- Leads one pole's current from a busbar into the housing of a transfer switch, where sliding blades grip it.
- 1250 A continuous; 73 kA peak in a fault, when the next pole pushes it sideways with 8.9 kN a metre.
- Datum: the pole's centre line (x) and the housing's middle (y).
- Busbar: 80 × 10 mm, lapped from y = 105 to 185, with four M12 bolts on a 40 mm square about y = 145.
- Housing: its outer edge is at y = 100. The passage is 10 mm thick and runs from x = -15.7 to 25.2. Beside it, up to x = 38, a rib's underside lies at y = 64.
- Blades: four on each face, sprung to 8.8 mm apart when open. They slide in from -x over the arcing tip's wedge, which spreads them to 10 mm, and when closed bear from x = -15.45 to 15.45. Their ends reach y = 60.
- A 36 mm long arcing tip goes on the leading edge.
- 3200 a year.

Low loss at 1250 A asks for pure copper, here ETP plate 10 mm thick, the same as the busbar. That is 1.2 mm more than the gap between the open blades, so their springs press on it. Nothing needs bending, so the whole shape is lasered. Silver plating keeps the sliding faces from oxidising.

- **Pad:** 80 × 85 mm, with four 13.5 mm holes. The extra 5 mm keeps the bar's end off the housing.
- **Neck:** 40.5 mm wide, which nearly fills the passage and carries 1250 / 405 = 3.1 A/mm². It starts at y = 42, so the blades lap it by 18 mm.
- **Leading edge:** at x = -15.5, just outside the closed blades' flats. The arcing tip is brazed there, and the steady current flows through clean copper beyond it.
- **Ear:** it stands 6 mm out of the neck and lies under the housing's rib, so the contact cannot be pulled out. The pad's shoulder on the housing's edge stops it from going in. No screw is needed inside the housing.

CAD program (build123d, mm):

```python
"""Fixed contact. The pad's shoulder and the ear lock it in the shells."""

from build123d import *

SHELL_H = 100
BAR_W = 80
BAR_T = 10
PAD_HOLE, PAD_PITCH = 13.5, 40  # bar end 80, DIN 43673
PAD_Z = SHELL_H + 5 + BAR_W / 2  # middle of the bolted laps
NECK, TIP_Z, RIB_Z = (-15.5, 25), 42, 64  # the fixed contact inside its chamber, and the rib that its ear lies under
CUT = Mode.SUBTRACT


def patch(xs, ys, r=0):
    """A rectangle between two x and two y, with the corner radius r."""
    with BuildSketch() as sketch:
        with Locations((sum(xs) / 2, sum(ys) / 2)):
            Rectangle(abs(xs[1] - xs[0]), abs(ys[1] - ys[0]))
        if r:
            fillet(sketch.vertices(), r)
    return sketch.sketch


def discs(places, d):
    with BuildSketch() as sketch:
        with Locations(*places):
            Circle(d / 2)
    return sketch.sketch


def pierce(sketch):
    """Cuts the sketch right through the piece that is being built."""
    extrude(sketch, 1000, both=True, mode=CUT)


PAD_HOLES = [(i * PAD_PITCH / 2, j * PAD_PITCH / 2) for i in (-1, 1) for j in (-1, 1)]


def pad_holes(middle):
    return discs([(x, middle + y) for x, y in PAD_HOLES], PAD_HOLE)


with BuildPart() as piece:
    extrude(patch((-BAR_W / 2, BAR_W / 2), (SHELL_H, PAD_Z + BAR_W / 2), 3), BAR_T / 2, both=True)
    extrude(patch(NECK, (TIP_Z, PAD_Z)), BAR_T / 2, both=True)
    extrude(patch((0, NECK[1] + 6), (RIB_Z - 10, RIB_Z), 2), BAR_T / 2, both=True)
    pierce(pad_holes(PAD_Z))

result = piece.part
```
